- Leads gas from a vacuum vessel to its relief valve when frozen gas thaws.
- Origin: the centre of a 14.4 mm hole in the floor, at the floor's top face. The floor is 10 mm thick.
- Relief valve: lies level, 86 mm below the origin and facing forward. Its socket is 14.1 mm wide and 3 mm deep, with the bottom 45 mm in front of the origin. Beyond the socket the valve's bore is 9 mm.
- Filter: a bought mesh thimble, 11.38 mm outside. It goes 8 mm into the pipe's mouth at the floor, must stay there by itself, and comes in after welding.
- Floor and valve are stainless steel 304.
- Vacuum, melt water, and nitrogen at up to 70 °C.
- Make 300 a year.

Gas has to go down through the floor and then forward, so the pipe is a single 304 tube with one draw-bent corner. Only its two ends need welding.

It is 14 mm outside, to fit hole and socket, with a 1.5 mm wall. The 11 mm bore has 95 mm² against 64 mm² in the valve's 9 mm bore, so the pipe isn't the narrowest place.

The bend has a 22 mm centreline radius. Of the 45 mm run forward it leaves 23 mm straight: 3 mm for the socket and 20 mm for the bender to hold. The upright leg has 64 mm straight.

The bore of drawn tube isn't accurate enough for a press fit. The mouth is therefore reamed to 11.3 mm, 8 mm deep. This is done after the pipe is welded into the floor, because the weld can draw the mouth in by more than the fit allows, and the chips are cleared out before the thimble goes in. The thimble is 0.08 mm larger and holds by friction, so it can be pushed in after welding. The wall there is still 1.35 mm.

CAD program (build123d, mm):

```python
"""Vent pipe."""

from build123d import *

FLOOR_Z, FLOOR_T = 412, 10
FLOOR_TOP = FLOOR_Z + FLOOR_T
VENT_Y = -50
VENT_D = 14
VENT_T = 1.5
VENT_R = 22
VENT_IN = 3
FILTER_D, FILTER_IN = 11.3, 8
RELIEF_Y = -92
RELIEF_Z = 336
VENT_PATH = [(0, 0, 0), (0, 0, RELIEF_Z - FLOOR_TOP), (0, RELIEF_Y - VENT_IN - VENT_Y, RELIEF_Z - FLOOR_TOP)]
UP = (Align.CENTER, Align.CENTER, Align.MIN)


def boss(d, low, high, mode=Mode.ADD):
    with Locations((0, 0, low)):
        Cylinder(d / 2, high - low, align=UP, mode=mode)


def bore(d, low, high):
    boss(d, low, high, Mode.SUBTRACT)


def make_bent_tube(path, d, wall, radius):
    with BuildPart() as tube:
        with BuildLine() as line:
            FilletPolyline(*path, radius=radius)
        with BuildSketch(Plane(path[0], z_dir=Vector(path[1]) - Vector(path[0]))):
            Circle(d / 2)
            Circle(d / 2 - wall, mode=Mode.SUBTRACT)
        sweep(path=line.wire())
    return tube.part


with BuildPart() as pipe:
    add(make_bent_tube(VENT_PATH, VENT_D, VENT_T, VENT_R))
    bore(FILTER_D, -FILTER_IN, 0)

result = pipe.part
```
